This cover closes the top of a robot's torso, from the chest over the shoulders to the neck. Datum: floor under the base's centre; x left, y rear, z up.

- Lower edge through (0, −120, 886), (±114, −60, 1058), (±136, 26, 1146), (±78, 180, 1222), (0, 197, 1222). The torso's rim tucks in behind it.
- Top: a flat seat for a collar, through (0, 90, 1252), falling 23° to the front. The collar reaches ±98 in x, and from −63 to 171 in y.
- The collar's 63 mm spigot is centred at y = 76; the neck post and leads pass through it.
- Four posts with M4 threads, tops at z = 1208: (±56, 20), (±56, 100).
- A 50 mm square screen arm runs forward at z = 950. It is fitted first.
- No fixings visible; removable from above.
- 600 a year.

The shape is a cup turned upside down, curved everywhere, so it is moulded in ABS with a 3 mm wall and painted. It opens along the vertical, which is also the way it is fitted.

The collar will cover the flat top, so that is where the screws go. The seat slopes from about 1,222 mm above the front posts to 1,256 mm above the rear ones. Four wells of different lengths reach down to the posts at 1,208 mm. Each is 9.5 mm wide inside for an M4 head and its driver.

A drafted hole, about 64.5 mm at its narrowest, takes the collar's spigot and passes the neck post. A 12 mm hole behind it is where the plastic enters the mould; the collar hides that too.

The screen arm is already in place, so the chest has a notch open at the bottom. At 56 mm wide it passes the arm with 3 mm each side.

CAD program (CadQuery, mm):

```python
"""Shawl."""

import math
import cadquery as cq

SIDES = (1, -1)
WALL = 3
DRAFT = 1
CLEAR = {2.2: 2.6, 2.9: 3.4, 3: 3.4, 4: 4.5, 4.2: 4.8, 5: 5.5, 6: 6.6, 8: 9}
CREASE = [(0, -120, 886), (76, -88, 925), (114, -60, 1058), (136, 26, 1146), (133, 122, 1206), (78, 180, 1222), (0, 197, 1222)]
SHAWL_MID = [(0, -90, 1090), (64, -74, 1102), (108, -42, 1160), (125, 42, 1208), (113, 122, 1247), (64, 174, 1261), (0, 188, 1263)]
COLLAR = cq.Plane((0, 90, 1252), (1, 0, 0), (0, -math.sin(math.radians(23)), math.cos(math.radians(23))))
COLLAR_EDGE = [(0, -63), (53, -53), (91, -16), (98, 52), (80, 118), (45, 159), (0, 171)]
POSTS = [(x * 56, y) for y in (20, 100) for x in SIDES]
SHOULDER = (64, 1123)
SCREEN_LEAN = 23
SCREEN = cq.Plane((0, -203, 972), (1, 0, 0), (0, -math.cos(math.radians(SCREEN_LEAN)), math.sin(math.radians(SCREEN_LEAN))))
CROSS_Z = -56
POST_LENGTH = 64
POST_SCREW = 4
TUBE = 30
BLOCK_T = 6
YOKE_Z = SHOULDER[1] + TUBE / 2
NECK_TUBE_Y = 72
STEM = 50
STEM_Z = round(SCREEN.toWorldCoords((0, 0, CROSS_Z)).z)


def ring(half, count=36):
    """A smooth closed outline through the points of half and their mirror images in X."""
    knots = [cq.Vector(*p) for p in [*half, *[(-x, y, z) for x, y, z in half[-2:0:-1]]]]
    weight = lambda t: math.sin(len(knots) * t) / math.tan(t) / len(knots) if abs(t) > 1e-9 else 1
    return [sum((p * weight(math.pi * (i / count - k / len(knots))) for k, p in enumerate(knots)), cq.Vector()) for i in range(count)]


def band(*guides, steps=8):
    """Rings that flow from the first guide to the last, drawn toward the ones between."""
    n = len(guides) - 1
    shares = [[math.comb(n, k) * (i / steps) ** k * (1 - i / steps) ** (n - k) for k in range(n + 1)] for i in range(steps + 1)]
    return [[sum((p * w for p, w in zip(points, share)), cq.Vector()) for points in zip(*guides)] for share in shares]


def inset(rings, depth):
    """The same skin, moved inward by depth along its normals."""
    def rate(line, k):
        if k in (0, len(line) - 1):
            way = 1 if k == 0 else -1
            return (line[k + way] * 4 - line[k] * 3 - line[k + 2 * way]) * way
        return line[k + 1] - line[k - 1]

    n, columns, half = len(rings[0]), list(zip(*rings)), len(rings) // 2
    normals = [[((r[(j + 1) % n] - r[j - 1]) * 8 - r[(j + 2) % n] + r[j - 2]).cross(rate(columns[j], i)).normalized() for j in range(n)] for i, r in enumerate(rings)]
    middle = sum(rings[half], cq.Vector()) * (1 / n)
    inward = math.copysign(1, sum((middle - p).dot(v) for p, v in zip(rings[half], normals[half])))
    return [[p + v * (inward * depth) for p, v in zip(r, row)] for r, row in zip(rings, normals)]


def ended(rings, plane, depth):
    """The skin with its last ring slid along it into the plane that lies depth below the given one."""
    way = plane.zDir
    return [*rings[:-1], [p - (p - q) * (((p - plane.origin).dot(way) + depth) / (p - q).dot(way)) for p, q in zip(rings[-1], rings[-2])]]


def loop(points):
    return cq.Wire.assembleEdges([cq.Edge.makeSpline(points, periodic=True, parameters=list(range(len(points) + 1)))])


def skin_face(rings):
    """One smooth face through all the rings."""
    loft = cq.Solid.makeLoft([loop(r) for r in rings])
    return next(f for f in loft.Faces() if f.geomType() != "PLANE")


def cup(outer, inner):
    """A shell between two skins that run from its rim to its flat floor."""
    rim = cq.Face.makeRuledSurface(loop(outer[0]).Edges()[0], loop(inner[0]).Edges()[0])
    floor = [cq.Face.makeFromWires(loop(skin[-1])) for skin in (outer, inner)]
    return cq.Solid.makeSolid(cq.Shell.makeShell([skin_face(outer[::-1]), rim, skin_face(inner), *floor]))


def height(plane, y):
    return plane.origin.z - (y - plane.origin.y) * plane.zDir.y / plane.zDir.z


def laid(outline, plane):
    """An outline in plan, lifted onto a raked plane."""
    return ring([(x, y, height(plane, y)) for x, y in outline])


def shawl_skin(depth):
    return ended(inset(band(ring(CREASE), ring(SHAWL_MID), laid(COLLAR_EDGE, COLLAR)), depth), COLLAR, depth)


def pin(at, d, length):
    return cq.Workplane("XY", origin=at).circle(d / 2).extrude(length)


def post(at, d, length):
    """A drafted column that starts d across and grows upward."""
    return cq.Workplane(obj=cq.Solid.makeCone(d / 2, d / 2 + length * math.tan(math.radians(DRAFT)), length, cq.Vector(*at)))


def well(at, screw, length=70):
    """The outside of a screw's well, from the face that it stands on to the wall."""
    return post(at, 2 * screw + 6, length)


def well_hollow(at, screw, length=70):
    x, y, z = at
    return post((x, y, z + WALL), 2 * screw + 1.5, length).union(pin((x, y, z - 1), CLEAR[screw], WALL + 2))


POST_TOP = YOKE_Z + BLOCK_T + POST_LENGTH
NECK_WAY, SHAWL_SPRUE = (NECK_TUBE_Y + 4, 64), (140, 12)  # place and size of two holes under the collar


def stem_notch():
    """The shawl is open round the screen's stem"""
    top, deep, half = STEM_Z + STEM / 2 + 3, 120, (STEM + 6) / 2
    foot = half + deep * math.tan(math.radians(DRAFT))
    return (
        cq.Workplane("XZ", origin=(0, -70, 0))
        .polyline([(-half, top), (half, top), (foot, top - deep), (-foot, top - deep)])
        .close()
        .extrude(160)
    )


shawl = cq.Workplane(obj=cup(shawl_skin(0), shawl_skin(WALL)))

under_collar = cq.Workplane(COLLAR).workplane(offset=-WALL / 2).rect(400, 400).extrude(-200)
for x, y in POSTS:
    shawl = shawl.union(well((x, y, POST_TOP), POST_SCREW).intersect(under_collar))

shawl = (
    shawl.cut(stem_notch())
    .cut(post((0, NECK_WAY[0], 1215), NECK_WAY[1], 70))
    .cut(pin((0, SHAWL_SPRUE[0], height(COLLAR, SHAWL_SPRUE[0]) - 8), SHAWL_SPRUE[1], 16))
)
for x, y in POSTS:
    shawl = shawl.cut(well_hollow((x, y, POST_TOP), POST_SCREW))

result = shawl
```
